Please design the side wall of a pool robot's dirt bag; a separate top panel is sewn to its upper edge. Water enters through the lid below at 17 m³/h and must leave through the bag, which keeps up to 2 kg of leaves and grit. Staff take it off to rinse it.

Take the lid's upper face as zero. The bag fits round a collar on the lid, 311 × 190 mm with 24 mm corners and 18 mm high, where a 4 mm elastic cord holds its lower edge. Two wire hoops run lengthwise, 82 mm each side of the middle, with their tops at 126 mm. Between them hangs the motor unit: within 65 mm of the middle, nothing may stand higher than 41 mm, except for corners rounded by up to 12 mm. The unit's underside curves up from 45 mm in the middle to 65 mm at its edges, 62 mm out. The water is chlorinated. The robot holds two bags, so 6,000 a year.

The bag has to fill the space on both sides of the motor unit, so its long walls rise the full 126 mm. Each end wall has two lobes of that height, with a dip to 41 mm between them. The inner corners are rounded, 12 mm at the bottom of the dip and 5 mm at the top, so the top panel can follow them.

I cut the wall from 0.5 mm polyester fleece as one flat strip, about 0.98 m long, on a steel-rule die. It closes into a ring with a single seam in the middle of a long side, away from the corners and the dips. The model shows the sewn size: the die adds 10 mm for the seams at each end and along the upper edge, and 20 mm below for the hem round the cord.

Once sewn, the lower edge has the length of the collar's outline, 0.96 m, and the cord draws it tight. The collar covers the lowest 18 mm, so this panel gives about 0.08 m² of filter area, and the top panel adds 0.11 m². At 17 m³/h the water passes clean cloth at roughly 2.5 cm/s.

The model, in build123d:

```python
"""Filter bag."""

import math
from functools import cache
from build123d import *

DRAFT = 1
SHELL_HALF = 164
RIM = -32
LID_Y = 103
LID_COLLAR = (155.5, 95, 24)
BAG_T = 0.5
BAG_TOP = 94
BAG_SADDLE = (65, 9)
CUT = Mode.SUBTRACT
XY = Plane.XY
YZ = Plane.YZ


def slope(degrees):
    return math.tan(math.radians(degrees))


def both(half):
    """A symmetric outline from its right half, listed upward."""
    return [*half, *((-p[0], *p[1:]) for p in half[::-1])]


def oblong(x, y, r=0):
    """A rectangle between (low, high) or to each side, with round corners."""
    (x0, x1), (y0, y1) = (v if isinstance(v, tuple) else (-v, v) for v in (x, y))
    return [(x0, y0, r), (x1, y0, r), (x1, y1, r), (x0, y1, r)]


def outline(points, inset=0):
    """A face through anticlockwise corners (x, y, radius). inset moves all sides inward, or each by its own amount."""
    count = len(points)
    insets = inset if isinstance(inset, list) else [inset] * count
    corners = [Vector(*p[:2]) for p in points]
    ways = [(corners[(k + 1) % count] - corners[k]).normalized() for k in range(count)]
    bends = []
    for k, p in enumerate(points):
        a, b = ways[k - 1], ways[k]
        sine = a.cross(b).Z
        at = corners[k] + (b * insets[k - 1] - a * insets[k]) / sine
        r = max(p[2] - math.copysign(1, sine) * (insets[k - 1] + insets[k]) / 2, 0.3) if len(p) > 2 and p[2] else 0
        half = math.acos(a.dot(b)) / 2
        bends.append((at - a * r * math.tan(half), at + (b - a).normalized() * r * (1 / math.cos(half) - 1), at + b * r * math.tan(half), r))
    edges = []
    for k, (start, middle, end, r) in enumerate(bends):
        if r:
            edges.append(Edge.make_three_point_arc(start, middle, end))
        edges.append(Edge.make_line(end, bends[(k + 1) % count][0]))
    return Face(Wire(edges))


def prism(points, plane, start, end, draft=DRAFT, inset=0):
    """An outline drawn from start to end along the plane's normal; it narrows toward end by the draft."""
    sketches = [plane.offset(at) * outline(points, inset + abs(at - start) * slope(draft)) for at in (start, end)]
    with BuildPart() as feature:
        if draft:
            loft(sketches, ruled=True)
        else:
            extrude(sketches[0], amount=end - start, dir=plane.z_dir)
    return feature.solid()


BAG_GRIP = 0.05  # its hem is stretched over the lid's collar
BAG_HIGH, BAG_FLOOR, BAG_BENDS, BAG_SEAM = BAG_TOP - RIM, BAG_SADDLE[1] - RIM, (12, 5), 0.1


def bag_plan(out):
    """The lid's collar, drawn up past the top of the bag."""
    return prism(oblong(*LID_COLLAR), XY, 0, BAG_HIGH + 5, 0, BAG_GRIP - out)


def bag_section(out):
    """Two lobes over the hoops, with a saddle under the motor unit."""
    section = both([(LID_Y, -10), (LID_Y, BAG_HIGH), (BAG_SADDLE[0], BAG_HIGH, BAG_BENDS[1]), (BAG_SADDLE[0], BAG_FLOOR, BAG_BENDS[0])])
    return prism(section, YZ, -SHELL_HALF, SHELL_HALF, 0, -out)


@cache
def make_bag():
    with BuildPart() as part:  # the side panel, sewn into a ring; the seams are drawn without their allowances
        add((bag_plan(BAG_T) - bag_plan(0)) & bag_section(0))
        add(prism(oblong(BAG_SEAM / 2, (0, LID_Y)), XY, 0, BAG_HIGH, 0), mode=CUT)
    return part.part


result = make_bag()
```
